Hinge a drone's folding spray boom to its bracket, a flat plate with two M4 threads 24 mm apart, one above the other. The datum is midway between them on the plate's outer face, x straight out, z up along the plate. The boom ends in an eye 24 mm wide over its friction faces and 22 mm deep, with a tail 17 mm behind its M5 pivot. It works from 12.5° below the x direction to 77.5° above it, must stay where it is put, and stops at both ends against an 8 mm spacer on an M5 screw. That spacer lies 11.4 mm further out than the pivot and 17.9 mm lower. The boom's weight gives about 1 N m, and up to 2 in a climb. Build 2,000 a year for wet, dirty work.

Friction must hold the boom, so the cheeks have to flex inward when the pivot's nut is tightened. A U bent from 2 mm 5052-H32 sheet does that, and laser cutting places all holes in the flat without a press tool.

The cheeks stand 24 mm apart, matching the eye. I put the pivot at x = 24.5, z = 3. The tail's corner sweeps a radius of about 20 mm, and the back wall is 22.5 mm away, so the eye also passes the low button heads of the plate screws. The stop then falls at x = 35.9, z = -14.9, and the cheeks reach out to 43 mm and down to -21.8 mm to surround its hole.

In a climb the stop carries about 2 / 0.015 = 130 N, shared by two cheeks. The stop screw also ties their outer ends together.

CAD program (CadQuery, mm):

```python
"""Boom clevis."""

import math
import cadquery as cq

CLEARANCE = {3: 3.4, 4: 4.5, 5: 5.5}
LEG_LEAN = 21
BOOM_RISE = 8.5
BRACKET = (196, 38)
CLEVIS_T, CLEVIS_GAP, CLEVIS_REACH, CLEVIS_DROP, CLEVIS_PIVOT, CLEVIS_SCREW_Z = 2, 24, 43, 22.5, (24.5, 3), 12
EYE_D = 22
STOP_D = 8


def sin(angle):
    return math.sin(math.radians(angle))


def cos(angle):
    return math.cos(math.radians(angle))


def swung(x, y, angle):
    return (x * cos(angle) - y * sin(angle), x * sin(angle) + y * cos(angle))


BOTH = (-1, 1)
STOP_OFFSET = swung((EYE_D + STOP_D) / 2, -(EYE_D + STOP_D) / 2, BOOM_RISE - LEG_LEAN)
CLEVIS_STOP = (CLEVIS_PIVOT[0] + STOP_OFFSET[0], CLEVIS_PIVOT[1] + STOP_OFFSET[1])


def channel(start, width, corner):
    """A block from start to the cheek ends, rounded at the back."""
    return (
        cq.Workplane("XY", origin=(start, 0, 0))
        .box(CLEVIS_REACH - start, width, 2 * CLEVIS_DROP, centered=(False, True, True))
        .edges("|Z and <X")
        .fillet(corner)
    )


half, bend = BRACKET[1] / 2, 2 * CLEVIS_T
width = CLEVIS_GAP + 2 * CLEVIS_T

# Side view of the back and cheeks
side = (
    cq.Workplane("XZ")
    .polyline([
        (0, -half),
        (bend, -half),
        (CLEVIS_REACH, -CLEVIS_DROP),
        (CLEVIS_REACH, 0),
        (CLEVIS_PIVOT[0] + 4, half),
        (0, half),
    ])
    .close()
    .extrude(width, both=True)
    .edges("|Y")
    .filter(lambda e: e.Center().x > bend + 1)
    .fillet(7)
)

# Pivot and stop holes, through both cheeks
pins = (
    cq.Workplane("XZ")
    .pushPoints([CLEVIS_PIVOT, CLEVIS_STOP])
    .circle(5.2 / 2)
    .extrude(width, both=True)
)

# Screw holes through the back
screws = (
    cq.Workplane("YZ")
    .pushPoints([(0, s * CLEVIS_SCREW_Z) for s in BOTH])
    .circle(CLEARANCE[4] / 2)
    .extrude(CLEVIS_T)
)

result = (
    channel(0, width, bend)
    .cut(channel(CLEVIS_T, CLEVIS_GAP, CLEVIS_T))
    .intersect(side)
    .cut(pins)
    .cut(screws)
)
```
